This body holds one tubular linear motor and its guide in a fast handling unit, in fibre-laden air. With x rearward from the body's middle and heights from the motor's axis, it grips a 37 mm stator that must stay free ahead of x = -69 and behind x = 83 mm, takes a 4 mm clocking dowel in its rear face 15 mm sideways and 19 mm up, and bolts to neighbours with M5, at height -55 mm at ±55 by ±23.5 mm and at height 25 mm at 0 by ±23.5 mm. Centring sleeves of 7 mm, 3.8 mm long and half sunk in the body, line up these joints: two at height -55 mm, on diagonally opposite screws, and two at height 25 mm, on diagonally opposite corners of a square at ±17.5 by ±17.5 mm. Under the motor, a 35.96 mm wide plate, lined up by its sides and with wings for its screws, carries two 34 mm wide ball carriages and bolts up against height -20.5 mm with M5 at x = -46 and -10, y = ±21.5 mm; their 15 mm wide rail has its underside at -48.5 mm, and its 30 x 15 mm end plate, coming from the rear, must stop at x = 22.5 mm on 8 mm thick rubber with up to 9 kN (120 bodies a year).

One block has to line up the motor, the guide and two joint faces, so I mill it from solid 6061 and bore the stator's seat right through at 37.04 mm. It is 138 mm long, which clears the terminal parts behind it.

Two 11 mm holes from the top cut into the side of the bore, so wedging cylinders can bear on the stator's tube. They are drilled before the bore, because a drill would wander once it broke into an open seat.

The guide runs in a 36 mm channel, which leaves 12 mm side walls, locally 4 mm beside the plate's wings. Only 2 mm remains between bore and channel.

For the end stop, two 4 mm ribs leave 16 mm for the rail. On the front side, radii of 4.2 mm thicken their roots. A bay in the wall behind each rib holds the tail of its rubber buffer.

The part in build123d (millimetres):

```python
"""Housing."""

from build123d import *

PITCH = {2.5: 0.45, 3: 0.5, 4: 0.7, 5: 0.8, 6: 1, 8: 1.25}  # ISO coarse threads
CLEAR = {2.5: 2.9, 4: 4.5, 5: 5.5, 6: 6.6}  # ISO 273 medium
LEAD = 0.3  # lead-in at a hole's mouth
SEAT_D, SEAT_DEEP = 7, 2  # milled seat for a 7 mm centring sleeve
DOWEL_D = 5
BODY_L, BODY_W = 138, 60
HOUSING_TOP, HOUSING_BOTTOM = 25, -55
STATOR_D, STATOR_LEAD = 37, 0.5
STATOR_SEAT = STATOR_D + 0.04  # F7 for a 37 mm tubular stator
CHANNEL_W, CHANNEL_TOP = 36, -20.5
RIB_T, RIB_GAP, RIB_R = 4, 16, 4.2  # two ribs in the channel, behind the carriages, are the outer stop
BAY_D, BAY_Y = 7, 20.5  # behind each rib a bay in the wall holds the tail of a buffer
KEY_D = 4
KEY_L = 30
KEY_Y = 15
KEY_Z = 19
KEY_IN_BOX = 5
KEY_SEAT = KEY_D - 0.02  # reamed under size: a press fit
CORNER_X, CORNER_Y, CORNER_SEAT_D = 55, 23.5, 9
TOP_THREAD, BOTTOM_THREAD = 12, 15
PATTERN, SIDE_Z, SIDE_THREAD = 35, 1, 9  # a square of M5 holes with centring seats
TIE_SINK_D, TIE_SINK = 9.2, 10  # two long M5 screws up into the connecting block
CLAMP_X, CLAMP_Y, CLAMP_D, CLAMP_THREAD = 40, 22, 11, 9
WING_XS, WING_Y, WING_R, WING_ROOT, WING_THREAD = (-46, -10), 21.5, 4.5, 3.2, 10.5  # pocket and M5 holes for the carriage plate
BAR_OUT = 35
RAIL_Z = -48.5
RAIL_OUT = 406.5
SADDLE_R = 2
END_H = 15
BUFFER_L = 8
BOX_X = 101.5
BOX_L = 36
STROKE = 280
HOME_X = -BODY_L / 2 - BAR_OUT
RIB_X = HOME_X - STROKE + RAIL_OUT - BUFFER_L  # the ribs' rear face
KEY_IN = KEY_L - KEY_IN_BOX - (BOX_X - BOX_L / 2 - BODY_L / 2)
DOWN = (0, 0, -1)
REAR = (1, 0, 0)
SIDES = (-1, 1)
ON_FLOOR = (Align.CENTER, Align.CENTER, Align.MIN)


def four(x, y):
    return [(i * x, j * y) for i in SIDES for j in SIDES]


CLAMPS = [(s * CLAMP_X, CLAMP_Y) for s in SIDES]
CORNERS, SQUARE = four(CORNER_X, CORNER_Y), four(PATTERN / 2, PATTERN / 2)
WINGS = [(x, s * WING_Y) for x in WING_XS for s in SIDES]


def facing(point, way):
    """A place whose z axis points out of a face."""
    return Plane(origin=point, z_dir=way).location


def thread(size, deep):
    """The steps of a blind tapped hole: the thread, and its core three pitches deeper."""
    return (size, deep), (round(size - PITCH[size], 1), deep + 3 * PITCH[size])


def hole(*steps, lead=LEAD):
    """A stepped hole below z = 0, from (diameter, depth) pairs, with a 45 degree lead-in."""
    outline, level = [(0, 0), (steps[0][0] / 2 + lead, 0)], lead
    for d, deep in steps:
        outline += [(d / 2, -level), (d / 2, -deep)]
        level = deep
    with BuildPart() as cutter:
        with BuildSketch(Plane.XZ):
            Polygon(*dict.fromkeys(outline), (0, -level), align=None)
        revolve(axis=Axis.Z)
    return cutter.part


def dowel_hole(deep, d=DOWEL_D):
    """Reamed for that much of a dowel, and blind."""
    return hole((d, deep + 0.5), (round(d - 0.2, 1), deep + 1.5))


def guide_outline(xs, play=0, wing_play=0, corner=SADDLE_R):
    """The guide's channel between two x, with its two wings; with play, the carriage plate that lies in it."""
    side, wing_r = (CHANNEL_W - play) / 2, WING_R - wing_play
    with BuildSketch() as outline:
        with Locations((sum(xs) / 2, 0)):
            RectangleRounded(xs[1] - xs[0], 2 * side, corner)
        with Locations((sum(WING_XS) / 2, 0)):
            RectangleRounded(WING_XS[1] - WING_XS[0] + 2 * wing_r, 2 * (WING_Y + wing_r), wing_r)
        fillet([v for v in outline.vertices() if abs(abs(v.Y) - side) < 0.01 and xs[0] + 2 * corner < v.X < xs[1] - 2 * corner], WING_ROOT)
    return outline.sketch


def channel_outline(end):
    """The channel from -end to end, narrowed by the two ribs."""
    with BuildSketch() as outline:
        add(guide_outline((-end, RIB_X - RIB_T), corner=RIB_R))
        with Locations(((RIB_X + end) / 2, 0)):
            RectangleRounded(end - RIB_X, CHANNEL_W, RIB_R)
        Rectangle(end, RIB_GAP)
    return outline.sketch


def bay_outline(side):
    """The bay behind the near (-1) or the far (1) rib."""
    with BuildSketch() as outline:
        with Locations((RIB_X + BAY_D / 2, side * (BAY_Y + RIB_GAP / 2) / 2)):
            SlotCenterToCenter(BAY_Y - RIB_GAP / 2, BAY_D, rotation=90)
    return outline.sketch


with BuildPart() as housing:
    with Locations((0, 0, HOUSING_BOTTOM)):
        Box(BODY_L, BODY_W, HOUSING_TOP - HOUSING_BOTTOM, align=ON_FLOOR)
    with BuildSketch(Plane.XY.offset(HOUSING_BOTTOM)):  # the guide's channel
        add(channel_outline(BODY_L))
    extrude(amount=CHANNEL_TOP - HOUSING_BOTTOM, mode=Mode.SUBTRACT)
    with BuildSketch(Plane.XY.offset(HOUSING_BOTTOM)):
        add([bay_outline(s) for s in SIDES])
    extrude(amount=RAIL_Z + END_H - HOUSING_BOTTOM, mode=Mode.SUBTRACT)
    with Locations([facing((s * BODY_L / 2, 0, 0), (s, 0, 0)) for s in SIDES]):  # the stator's seat
        add(hole((STATOR_SEAT, BODY_L / 2), lead=STATOR_LEAD), mode=Mode.SUBTRACT)
    with Locations(facing((BODY_L / 2, KEY_Y, KEY_Z), REAR)):
        add(dowel_hole(KEY_IN, KEY_SEAT), mode=Mode.SUBTRACT)
    with Locations([(x, y, HOUSING_TOP) for x, y in CLAMPS]):
        add(hole((CLAMP_D, HOUSING_TOP), *thread(5, HOUSING_TOP + CLAMP_THREAD)), mode=Mode.SUBTRACT)
    with Locations([(x, y, HOUSING_TOP) for x, y in CORNERS]):
        add(hole((CORNER_SEAT_D, SEAT_DEEP), *thread(5, TOP_THREAD)), mode=Mode.SUBTRACT)
    with Locations([(x, y, HOUSING_TOP) for x, y in SQUARE]):
        add(hole((SEAT_D, SEAT_DEEP)), mode=Mode.SUBTRACT)
    with Locations([(0, s * CORNER_Y, HOUSING_TOP) for s in SIDES]):
        add(hole((CORNER_SEAT_D, SEAT_DEEP), (CLEAR[5], HOUSING_TOP - HOUSING_BOTTOM)), mode=Mode.SUBTRACT)
    with Locations([facing((0, s * CORNER_Y, HOUSING_BOTTOM), DOWN) for s in SIDES]):
        add(hole((TIE_SINK_D, TIE_SINK), lead=0), mode=Mode.SUBTRACT)
    with Locations([facing((x, y, HOUSING_BOTTOM), DOWN) for x, y in CORNERS]):
        add(hole((SEAT_D, SEAT_DEEP), *thread(5, BOTTOM_THREAD)), mode=Mode.SUBTRACT)
    with Locations([facing((x, y, CHANNEL_TOP), DOWN) for x, y in WINGS]):
        add(hole(*thread(5, WING_THREAD)), mode=Mode.SUBTRACT)
    with Locations([facing((x, s * BODY_W / 2, SIDE_Z + z), (0, s, 0)) for s in SIDES for x, z in SQUARE]):
        add(hole((SEAT_D, SEAT_DEEP), *thread(5, SIDE_THREAD)), mode=Mode.SUBTRACT)

result = housing.part
```
